A driverless forklift has its battery bay ahead of its motor room. This part is the upright wall between them, and ties the body together. 120 a year.

Heights are from the ground, widths from the truck's middle.
- Side walls: inner faces at 500 mm on both sides.
- The bay's floor plate meets the front face from 30 to 50 mm up. A lid rests on top at 740 mm. Nothing may hang lower than 30 mm.
- Behind: a deck 455 to 480 mm up, from 95 mm right to the left wall, brings up to 13 kN from the drive wheel. Two floors at 150 to 200 mm and an upright wall, 95 to 120 mm right, also end here.
- Battery leads up to 17 mm thick pass 620 mm up, in a group from 336 to 394 mm out, on both sides. Their edges need rubber.
- Up to 30 mm of length is free. Weight is welcome, as the truck needs ballast here.
- Cold store, -25 °C.

The wall has to close a rectangle and hold the edges of several decks, so a flat plate of weldable S355 does it: 1,000 x 710 mm, laser-cut, with no bends. It runs the full width between the side walls and from the 30 mm ground clearance up to the lid, so every neighbour can be welded straight to a face or an edge.

The 13 kN from the drive deck acts in the plate's own plane and would need far less than the 25 mm chosen. The thickness is there for weight: the plate comes to about 138 kg, in a place where the truck would otherwise need a separate slab.

Two slots of 100 x 30 mm, centred 368 mm out and 620 mm up, let the leads through. The group is 58 mm wide, which leaves room for an oval rubber grommet around it. The slots are cut in the same pass as the outline.

CAD program (FreeCAD, mm):

```python
"""Partition, drawn lying flat: x is the truck's left from its middle, y the height from the ground, and z runs forward from the rear face."""

import FreeCAD as App
import Part
from FreeCAD import Vector

CLEARANCE = 30
INSIDE = 500
PARTITION_T = 25
LID_Z = 740
BATTERY_LEAD = (368, 620)
BATTERY_SLOT = (100, 30)


def slot(u, v, length, width):
    r = width / 2
    d = length / 2 - r
    wire = Part.Wire([
        Part.LineSegment(Vector(u - d, v - r, 0), Vector(u + d, v - r, 0)).toShape(),
        Part.Arc(Vector(u + d, v - r, 0), Vector(u + d + r, v, 0), Vector(u + d, v + r, 0)).toShape(),
        Part.LineSegment(Vector(u + d, v + r, 0), Vector(u - d, v + r, 0)).toShape(),
        Part.Arc(Vector(u - d, v + r, 0), Vector(u - d - r, v, 0), Vector(u - d, v - r, 0)).toShape(),
    ])
    return Part.Face(wire).extrude(Vector(0, 0, PARTITION_T))


def pair(point):
    """A point on the truck's left, and before it its twin on the right."""
    return [(-point[0], *point[1:]), tuple(point)]


wall = Part.makeBox(2 * INSIDE, LID_Z - CLEARANCE, PARTITION_T, Vector(-INSIDE, CLEARANCE, 0))
for x, z in pair(BATTERY_LEAD):
    wall = wall.cut(slot(x, z, *BATTERY_SLOT))

result = wall
Part.show(result)
```
